- Covers the wall side of a rail robot's steel box and carries a loudspeaker, a warning lamp and an aerial.
- Datum: x from the rail's middle toward the wall, y backward, z up from the rail's underside. The box spans y = 280 to 800, z = -372 to -125, and its side is at x = 100.
- Fixing: three steel posts with M6 threads end at x = 212, at (y, z) = (362, -300), (780, -258) and (530, -158).
- Loudspeaker: 280 g, 44 deep, faces outward at (492, -290). Four M4 threads on a 104 circle; its cone needs an 84 opening. A 120 grille covers it.
- Lamp and aerial: M12 stems, standing up at y = 548 and 490, near x = 184, z = -101.
- Neighbours: a belt guard reaches x = 158.5. The tail cover, 156 to each side, starts at y = 825 and is to be overlapped.
- Room outward to x = 350.
- Knocks, damp and coal dust; flame-retardant.
- 40 a year.

A shell nearly 575 mm long at 40 a year suits vacuum forming: one simple tool, and flame-retardant ABS sheet. The wall is 3 mm, painted yellow with a dissipative paint.

The open rim lies at x = 162, just clear of the belt guard and outside the tail. Sides lean 4° so that the shell leaves its tool, and tool edges are rounded to 4 mm so that the sheet does not thin sharply. Two raised pads with sloping borders stand 53 mm out, over a ground at 36 mm. The steps stiffen the large face.

The inside of the pads meets the posts' ends at x = 212, so the three screws pull on supported skin. A round boss rises to 66 mm for the loudspeaker, with an 88 mm opening and four screw holes. A narrow tower at the top gives lamp and aerial a seat. A vent slot of 170 × 10 mm lies between the pads.

The part in CadQuery (millimetres):

```python
"""Wall cover."""

import math
import cadquery as cq

CLEARANCE = {3: 3.4, 4: 4.5, 5: 5.5, 6: 6.6, 8: 9, 10: 11, 12: 12.5}
COVER_POSTS = [(362, -300), (780, -258), (530, -158)]
COVER_WALL, FORM_SKIRT = 3, 10  # vacuum-formed; the tool runs on past the rim by its skirt
FORM_R = 4
CORE = COVER_WALL + FORM_R
SIDE_DEPTH = 53
SIDE_RECESS = 36
SIDE_DRAFT = 4
SIDE_BEVEL = 38
SIDE_RIM = [(318, -436), (830, -436), (870, -416), (870, -372), (846, -360), (846, -310), (870, -294), (870, -224), (858, -214), (640, -198), (612, -182),
            (602, -114), (590, -104), (468, -104), (456, -114), (456, -186), (442, -201), (334, -214), (322, -228), (322, -340), (304, -358), (304, -422)]
SIDE_UPPER = [(329, -346), (520, -346), (590, -297), (850, -297), (863, -288), (863, -228), (855, -221), (606, -203), (594, -120), (586, -111), (472, -111),
              (463, -120), (463, -205), (338, -221), (329, -231)]
SIDE_LOWER = [(321, -429), (828, -429), (863, -412), (863, -380), (850, -373), (450, -373), (430, -361), (318, -361), (311, -368), (311, -419)]
DISC_AT = (492, -290)
DISC_BOSS_R = (80, 73)
DISC_DEPTH = 66
GRILLE_PCD = 104
SPEAKER_HOLE = 88
VENT_AT, VENT = (725, -346), (170, 10)
TOWER_LAMP_Y, AERIAL_Y, TOWER_FITTING_AT = 548, 490, 22
THROUGH = 100


def inset(points, d):
    """An anticlockwise outline moved inward by d."""
    moved = []
    for a, b, c in zip(points[-1:] + points, points, points[1:] + points[:1]):
        u = (cq.Vector(*b) - cq.Vector(*a)).normalized()
        v = (cq.Vector(*c) - cq.Vector(*b)).normalized()
        k = d / (1 + u.dot(v))
        moved.append((b[0] - (u.y + v.y) * k, b[1] + (u.x + v.x) * k))
    return moved


def faceted(*rings):
    """A solid with flat facets between rings of corners."""
    walls = [(a[k - 1], a[k], b[k], b[k - 1]) for a, b in zip(rings, rings[1:]) for k in range(len(a))]
    faces = [
        cq.Face.makeFromWires(cq.Wire.makePolygon([cq.Vector(*p) for p in f], close=True))
        for f in (rings[0], *walls, rings[-1])
    ]
    return cq.Solid.makeSolid(cq.Shell.makeShell(faces))


def padded(core, by):
    """The core grown by a distance all round, with rounded edges."""
    shells = core.shell([], by).Shells()
    return cq.Solid.makeSolid(max(shells, key=lambda s: s.BoundingBox().zlen))


def formed(core):
    """A vacuum-formed shell with rounded edges, trimmed at z = 0. Its core lies CORE under the outside."""
    below = cq.Workplane("XY").rect(2000, 2000).extrude(-100)
    return (
        cq.Workplane(obj=padded(core, CORE))
        .cut(cq.Workplane(obj=padded(core, FORM_R)))
        .cut(below)
    )


def drafted(top, z1, z0, lean, wall=CORE):
    """What lies wall inside a pad whose outer face is the outline top at z1."""
    run, side = math.tan(math.radians(lean)), wall / math.cos(math.radians(lean))
    return faceted(*[[(*p, z) for p in inset(top, side - (z1 - z) * run)] for z in (z0, z1 - wall)])


def side_cover_core():
    """For the wall side: x and y are the robot's y and z, z runs outward from the rim."""
    root = SIDE_RECESS - CORE - 3
    core = cq.Workplane("XY", origin=(*DISC_AT, SIDE_RECESS - CORE)).rect(1000, 500).extrude(-80)
    for pad in (SIDE_UPPER, SIDE_LOWER):
        core = core.union(cq.Workplane(obj=drafted(pad, SIDE_DEPTH, root, SIDE_BEVEL)))
    core = core.intersect(cq.Workplane(obj=drafted(SIDE_RIM, SIDE_DEPTH + 7, -FORM_SKIRT, SIDE_DRAFT)))
    disc = cq.Solid.makeCone(
        DISC_BOSS_R[0] - CORE, DISC_BOSS_R[1] - CORE, DISC_DEPTH - CORE - root, pnt=cq.Vector(*DISC_AT, root)
    )
    return core.union(cq.Workplane(obj=disc)).solids().val()


def tower_top(y):
    """A fitting's seat on the tower's drafted top, in the cover's coordinates."""
    lean = math.radians(SIDE_DRAFT)
    top = max(z for _, z in SIDE_RIM) + (SIDE_DEPTH + 7 - TOWER_FITTING_AT) * math.tan(lean)
    return cq.Plane(origin=(y, top, TOWER_FITTING_AT), xDir=(1, 0, 0), normal=(0, math.cos(lean), math.sin(lean)))


fittings = (TOWER_LAMP_Y, AERIAL_Y)

speaker = (
    cq.Workplane("XY", origin=(*DISC_AT, -1))
    .circle(SPEAKER_HOLE / 2)
    .polarArray(GRILLE_PCD / 2, 45, 360, 4)
    .circle(CLEARANCE[4] / 2)
    .extrude(THROUGH)
)
posts = cq.Workplane("XY", origin=(0, 0, -1)).pushPoints(COVER_POSTS).circle(CLEARANCE[6] / 2).extrude(THROUGH)
vent = cq.Workplane("XY", origin=(*VENT_AT, -1)).slot2D(*VENT).extrude(THROUGH)

part = formed(side_cover_core()).cut(speaker).cut(posts).cut(vent)
for y in fittings:
    part = part.cut(cq.Workplane(tower_top(y)).workplane(offset=2).circle(CLEARANCE[12] / 2).extrude(-8))

result = part
```
